This shaft carries and turns the dish on a satellite dish positioner. Heights are along its axis from the housing's lower face, up positive.

- Ball bearings: 6004 (bore 20) from 2.5 to 14.5; 6003 (bore 17) from 60 to 70, with a 0.6 mm shim below it and 0.1 mm of float.
- Lip seal for a 20 mm shaft, its lip at −0.5.
- Worm wheel, bore 20, from 16.5 to 36.5, with an 8 mm cross pin at 31. The pin's hole is drilled and reamed through wheel and shaft together, clocked by the shaft's flats and the wheel's stop lug.
- Dish post: two jaws 14 mm apart grip from −33 to −7.5. An M8 bolt at −18 crosses them squarely, parallel to the pin.

Wind puts 150 N m through wheel and jaws at rest, and 470 N sideways at −125. The bottom end stands in the weather; the rest runs in a greased housing. Yearly need: 30,000.

The section at the jaws decides the steel. Treated as an 18 × 14 mm rectangle, it sees about 190 MPa in torsion at 150 N m, and more beside the bolt hole. At the lower bearing the side load bends it with 470 N × 133 mm = 63 N m, or 80 MPa on 20 mm. 42CrMo4 carries both.

It is turned from both ends. A collar, 24 mm in diameter and 2 mm thick, separates lower bearing and wheel, so each is pressed up to a face. The wheel seat is 20.045 mm for a firm press; above it the shank drops to 19.8 mm, so the wheel slides on freely. The upper bearing's seat is 16.99 mm, which lets the ring slide for the float.

The flats are milled 13.94 mm apart and end in 30° ramps below the seal lip, which lead the lip onto its land. The stub is 19.94 mm, leaving room for zinc against the weather. No torque passes above the wheel, so a 13 mm hole, 30 mm deep, takes out some 30 g there.

The part in FreeCAD (millimetres):

```python
"""Output shaft. Two flats drive the dish post. The cross hole opens on them, clear of the seal's lip, and their ramps lead the lip onto its land."""

import math
import FreeCAD as App
import Part
from FreeCAD import Vector

WHEEL_HUB_TOP = 36.5
WHEEL_PIN_D = 8
WHEEL_PIN_Z = 31
SHAFT_D, SHAFT_FOOT, SHAFT_SLIP, SHANK_D = 20, -33, 0.06, 19.8  # the slip leaves room for the zinc on the stub and under the seal
SHAFT_FLATS, FLAT_RAMP, SHAFT_COLLAR_D, SHAFT_COLLAR_T, SHAFT_BORE, SHAFT_BORE_L = 14, 30, 24, 2, 13, 30
BEARING_GRIP = 0.012
BEARING_SLIP = 0.01
WHEEL_GRIP = 0.045
STEEL_GRIP = 0.01
SHIM_T = 0.6
SHAFT_FLOAT = 0.1
LOWER_BEARING, LOWER_BEARING_Z = (20, 27, 42, 12), 2.5  # 6004: bore, inner ring, outside, width
UPPER_BEARING, UPPER_BEARING_Z = (17, 22.8, 35, 10), 60  # 6003
CROSS_Z = -18
CROSS_HOLE = 8.1
JAW_TOP = -6.5
JAW_LEAD = 1


def tan(degrees):
    return math.tan(math.radians(degrees))


def revolved(points):
    """A body of revolution about z through (radius, z) points."""
    profile = [Vector(0, r, z) for r, z in points]
    face = Part.Face(Part.makePolygon(profile + profile[:1]))
    return face.revolve(Vector(0, 0, 0), Vector(0, 0, 1), 360)


def blind_hole(d, depth):
    """A drilled hole from z = 0 down, with the drill's point."""
    return revolved([(0, 0), (d / 2, 0), (d / 2, -depth), (0, -depth - d / 2 / tan(70))])


SHAFT_TOP = UPPER_BEARING_Z + UPPER_BEARING[3]
COLLAR_FOOT = LOWER_BEARING_Z + LOWER_BEARING[3]  # the lower bearing and the wheel are pressed up to the shaft's collar
WHEEL_FOOT, FLAT_TOP = COLLAR_FOOT + SHAFT_COLLAR_T, JAW_TOP - JAW_LEAD
SLIP_R, LOWER_SEAT_R, WHEEL_SEAT_R = ((SHAFT_D + over) / 2 for over in (-SHAFT_SLIP, BEARING_GRIP, WHEEL_GRIP))
UPPER_SEAT_R, SHAFT_SHOULDER = (UPPER_BEARING[0] - BEARING_SLIP) / 2, UPPER_BEARING_Z - SHAFT_FLOAT - SHIM_T
SHAFT_STUB = [(SLIP_R - 0.6, SHAFT_FOOT), (SLIP_R, SHAFT_FOOT + 1.5), (SLIP_R, LOWER_BEARING_Z - 0.5), (LOWER_SEAT_R, LOWER_BEARING_Z), (LOWER_SEAT_R, COLLAR_FOOT),
              (SHAFT_COLLAR_D / 2, COLLAR_FOOT)]
SHAFT_HEAD = [(SHAFT_COLLAR_D / 2, WHEEL_FOOT), (WHEEL_SEAT_R, WHEEL_FOOT), (WHEEL_SEAT_R, WHEEL_HUB_TOP), (SHANK_D / 2, WHEEL_HUB_TOP + 1),
              (SHANK_D / 2, SHAFT_SHOULDER), (UPPER_SEAT_R, SHAFT_SHOULDER), (UPPER_SEAT_R, SHAFT_TOP - 0.6), (UPPER_SEAT_R - 0.6, SHAFT_TOP)]

flat, out = (SHAFT_FLATS - SHAFT_SLIP) / 2, SHAFT_D / 2 + 0.3
p = revolved([(0, SHAFT_FOOT), *SHAFT_STUB, *SHAFT_HEAD, (0, SHAFT_TOP)])
ramped = [(flat, SHAFT_FOOT), (out, SHAFT_FOOT), (out, FLAT_TOP + (out - flat) / tan(FLAT_RAMP)), (flat, FLAT_TOP)]
for side in (1, -1):
    profile = [Vector(-SHAFT_D, side * y, z) for y, z in ramped]
    p = p.cut(Part.Face(Part.makePolygon(profile + profile[:1])).extrude(Vector(2 * SHAFT_D, 0, 0)))
p = p.cut(blind_hole(SHAFT_BORE, SHAFT_BORE_L).translated(Vector(0, 0, SHAFT_TOP)))
for z, d in ((CROSS_Z, CROSS_HOLE), (WHEEL_PIN_Z, WHEEL_PIN_D - STEEL_GRIP)):
    p = p.cut(Part.makeCylinder(d / 2, 2 * SHAFT_D, Vector(0, -SHAFT_D, z), Vector(0, 1, 0)))

result = p
Part.show(result)
```
